- This part joins the narrow lower hull of a tracked robot to its wider upper hull, and carries a battery box on each side. Datum: the hull's centre, x across, y along.
- Below: the lower hull's open top. Its sides are 2.5 mm thick with outer faces at x = ±76; its ends are at y = ±339.
- Above: upper walls 1.5 mm thick, outer faces at x = ±100 and y = ±331.
- Battery boxes, about 2 kg each, stand at x = 100 to 178 and y = ±104 on both sides. Each is held from below by M5 thumb screws at x = 139, y = ±99.
- An electronics tray sits on six M4 studs at x = ±80.5, y = −255, −90 and 80.
- After welding, all drives go into the lower hull from above, and so do two beams 147 mm long across the hull and 60 mm wide, at y = −190 to −110.
- Outdoor use, rain and mud; 100 a year.

One flat sheet can do the whole job, so I laser-cut it from 2.5 mm 5052, which welds to the hull and is coated with it. It measures 360 x 678 mm. The wings end 2 mm beyond the battery boxes.

The middle is cut out to 145 x 650 mm for the drives, which leaves a lip 1 mm inside the hull sides to weld on. The 147 mm beams wouldn't pass there. Between y = −190 and −110 the opening therefore widens to 147.4 mm, just behind the sides' inner faces.

Each wing has a 64 x 164 mm window to save mass. It leaves 24 mm at the ends, where the 5.5 mm thumb-screw holes sit, and 8 mm along the edges under the box. The six 4 mm stud holes are drilled after cutting, because the studs are pressed in.

CAD program (OpenSCAD, mm):

```openscad
// Shelf. Lies on the lower hull, and carries the upper hull and both side boxes.

$fn = 96;

CLEAR_5 = 5.5;  // clearance hole
HULL_X = 76;
HULL_Y = 339;
HULL_TOP = 253;
HULL_WALL = 2.5;
DECK_X = 100;
DECK_Y = 331;
SHELF_Z = HULL_TOP + 2.5;
BOX_W = 78;
BOX_L = 208;
BOX_SCREWS = [for (sy = [1, -1]) [DECK_X + BOX_W / 2, sy * (BOX_L / 2 - 5)]];  // thumb screws under the shelf
TIE_WAY = [-190, -110];
TRAY_STUDS = [for (sx = [1, -1], y = [-255, -90, 80]) [sx * 80.5, y]];

wing_x = DECK_X + BOX_W + 2;
wing_y = BOX_L / 2 + 2;
wing_r = 2;

module rounded(x0, y0, x1, y1, radius) {
    offset(r = radius)
        translate([min(x0, x1) + radius, min(y0, y1) + radius])
            square([abs(x1 - x0) - 2 * radius, abs(y1 - y0) - 2 * radius]);
}

// Round holes at [x, y].
module holes(places, diameter) {
    for (p = places)
        translate(p) circle(d = diameter);
}

module outline() {
    square([2 * HULL_X, 2 * HULL_Y], center = true);
    // round the inner corners between deck and wings
    offset(r = -wing_r) offset(delta = wing_r) {
        square([2 * DECK_X, 2 * DECK_Y], center = true);
        rounded(-wing_x, -wing_y, wing_x, wing_y, wing_r);
    }
}

linear_extrude(SHELF_Z - HULL_TOP)
    difference() {
        outline();
        rounded(-HULL_X + 3.5, -DECK_Y + 6, HULL_X - 3.5, DECK_Y - 6, 8);
        rounded(HULL_WALL - HULL_X - 0.2, TIE_WAY[0], HULL_X - HULL_WALL + 0.2, TIE_WAY[1], 1);  // the cross ties' way in
        for (way = [1, -1]) {
            rounded(way * (DECK_X + 8), -wing_y + 24, way * (wing_x - 8), wing_y - 24, 10);
            holes([for (p = BOX_SCREWS) [way * p[0], p[1]]], CLEAR_5);
        }
        holes(TRAY_STUDS, 4);
    }
```
